- Middle one of three rings that seal a valve's turning stem; one per valve, 6,000 a year.
- Datum: floor of the packing box.
- The stem is 15.9 mm in diameter and the box 20.0 mm.
- The ring fills the height from 1.5 to 3.5 mm at its edges.
- The ring below has a 120° ridge on top, midway between stem and box. The ring above has a matching groove underneath.
- A screwed gland squeezes the 6 mm stack by 0.2 mm.
- Pressure comes from below, up to 69 bar if the stem's first seal leaks.
- The stem makes quarter turns by hand, so friction should be low.
- Cold ethanol, hot caustic and steam, -54 to 149 °C.

Low friction, these liquids and -54 °C together point to PTFE. It is turned and parted from sintered tube, as it can't be injection moulded.

The ring is made slightly too large for its room: 15.82 mm inside and 20.08 mm outside, 0.04 mm tight on the stem and on the box. It therefore touches both before the gland is tightened.

The section is a chevron, 2 mm high at its edges. The 120° groove faces down, toward the pressure, and is about 0.6 mm deep. When the gland pushes, the ridge below wedges into the groove and spreads its two lips against stem and box. Pressure that gets into the groove spreads them too. The ridge on top does the same to the next ring.

The model, in CadQuery:

```python
"""Packing vee. Its lower edges are at z = 0, which is 1.5 mm above the floor of the packing box."""

from math import radians, tan
import cadquery as cq

box_d = 20
vee_angle = 120
packing_heights = (1.5, 2, 2.5)
packing_grip = 0.04
stem_d = 15.9
packing = list(zip(packing_heights, (False, True, True), (True, True, False)))
packing_d, packing_bore = box_d + 2 * packing_grip, stem_d - 2 * packing_grip


def packing_ring(height, groove, ridge):
    """One of the nested V-rings, with its lips toward the pressure."""
    inner, outer = packing_bore / 2, packing_d / 2
    middle, slope = (inner + outer) / 2, (outer - inner) / 2 / tan(radians(vee_angle / 2))
    return (
        cq.Workplane("XZ")
        .polyline([
            (inner, 0),
            (middle, groove * slope),
            (outer, 0),
            (outer, height),
            (middle, height + ridge * slope),
            (inner, height),
        ])
        .close()
        .revolve(360, (0, 0, 0), (0, 1, 0))
    )


result = packing_ring(*packing[1])
```
